An outer earth terminal sits on the edge of a motor's flange. This part lies at its bottom, and the bare conductor is squeezed onto it.

- Seat: bare aluminium, 18 long and 12 wide, sunk up to 1 into the flange's edge so that a step stands at each end, with an M5 thread in the middle.
- Above the conductor comes a clamp block, 13.5 long, 11.5 wide and 4 thick, its corners rounded by 1.5, with a lock washer and a slotted M5 screw.
- Conductor: 4 mm², about 2.3 mm thick, laid beside the screw.
- The block must not turn as the screw is tightened, and the conductor must not slip out sideways.
- Damp, solvent and paint dust are about.
- 1,200 a year.

A flat washer would let the block turn with the screw and push the conductor out. Two upright legs stop both, so the saddle is a U, laser cut from 1 mm stainless sheet and bent twice.

It is 17 mm long outside and 15 inside, which leaves the 13.5 mm block 0.75 mm at each end: free to move down, but able to turn by only about 12 degrees. The steps at the seat's ends stop the saddle itself after some 10 degrees. The legs are 8 mm high. With the conductor in place the block's top is at 1 + 2.3 + 4 = 7.3 mm, so the legs still hold its whole thickness.

The width is 11.5 mm, like the block's, and stays within the 12 mm seat. The bends are 1 mm inside, one sheet thickness. A 5.5 mm hole passes the screw. 304 keeps a clean contact face where plain steel would rust.

The model, in CadQuery:

```python
"""Earth saddle."""

import cadquery as cq

SADDLE = (17, 11.5, 8, 1)  # length, width, height, sheet
CLEARANCE = {3: 3.4, 4: 4.5, 5: 5.5, 6: 6.6, 8: 9}

length, width, height, t = SADDLE

channel = (
    cq.Workplane("XY", origin=(0, 0, t))
    .box(length - 2 * t, width, height, centered=(True, True, False))
    .edges("|Y and <Z")
    .fillet(t)
)
saddle = (
    cq.Workplane("XY")
    .box(length, width, height, centered=(True, True, False))
    .edges("|Y and <Z")
    .fillet(2 * t)
    .cut(channel)
    .faces("<Z")
    .workplane(origin=(0, 0, 0))
    .hole(CLEARANCE[5])
)

result = saddle
```
